A short conductor is needed between a main fuse and its contactor in a drone's power box. There are two battery paths, so two a year.

Take the fuse's terminal as datum. An insulator 25 mm high stands under it, with an M6 thread in its top. The contactor's terminal is 24 mm away, towards the contactor, with nothing beneath it to screw into. Both tabs lie on top of the conductor, with their undersides 28 mm above the insulator's base. The contactor's tab is 20 mm wide and the fuse's 16 mm. Screws are driven from above.

Current is 130 to 155 A in hover, depending on the aircraft's weight, and 440 A in short peaks, at 44 V. Expect vibration and some damp.

The tabs lie at one height, so a flat copper bar under both joins them, with copper clamped to copper at each end. The heights fix its thickness at 3 mm.

It is 44 × 20 mm: as wide as the wider tab, with 10 mm of metal beyond each hole's centre. The full section is 60 mm², which is at most 2.6 A/mm² in hover.

The fuse end has a 6.6 mm hole, and its screw goes down into the insulator. The contactor end has nothing below it, so its hole is 8.7 mm and takes a clinched M6 nut. That screw can then be driven from above without holding anything underneath. Beside this nut 34 mm² of copper remain, enough for peaks of seconds.

The bar is laser-cut, reamed for the nut and tinned against damp.

The part in FreeCAD (millimetres):

```python
"""Link bar."""

import FreeCAD as App
import Part
from FreeCAD import Vector

BAR_T, BAR_W = 3, 20
LINK_PITCH = 24
CLEAR = {2.5: 2.9, 3: 3.4, 4: 4.5, 5: 5.5, 6: 6.6, 8: 9}
CLINCH_HOLE = {4: 5.4, 6: 8.7}


def copper_bar(corners, holes, nuts):
    outline = corners + [(x, -y) for x, y in reversed(corners)]
    points = [Vector(x, y, 0) for x, y in outline]
    bar = Part.Face(Part.makePolygon(points + points[:1])).extrude(Vector(0, 0, BAR_T))
    upright = [e for e in bar.Edges if e.BoundBox.ZLength > BAR_T / 2]
    bar = bar.makeFillet(3, upright)
    for at in holes:
        diameter = CLINCH_HOLE[6] if at in nuts else CLEAR[6]
        bar = bar.cut(Part.makeCylinder(diameter / 2, BAR_T + 2, Vector(*at, -1)))
    return bar


def make_link_bar():
    half, nut = BAR_W / 2, (-LINK_PITCH, 0)
    return copper_bar([(half, half), (-LINK_PITCH - half, half)], [(0, 0), nut], [nut])


result = make_link_bar()
Part.show(result)
```
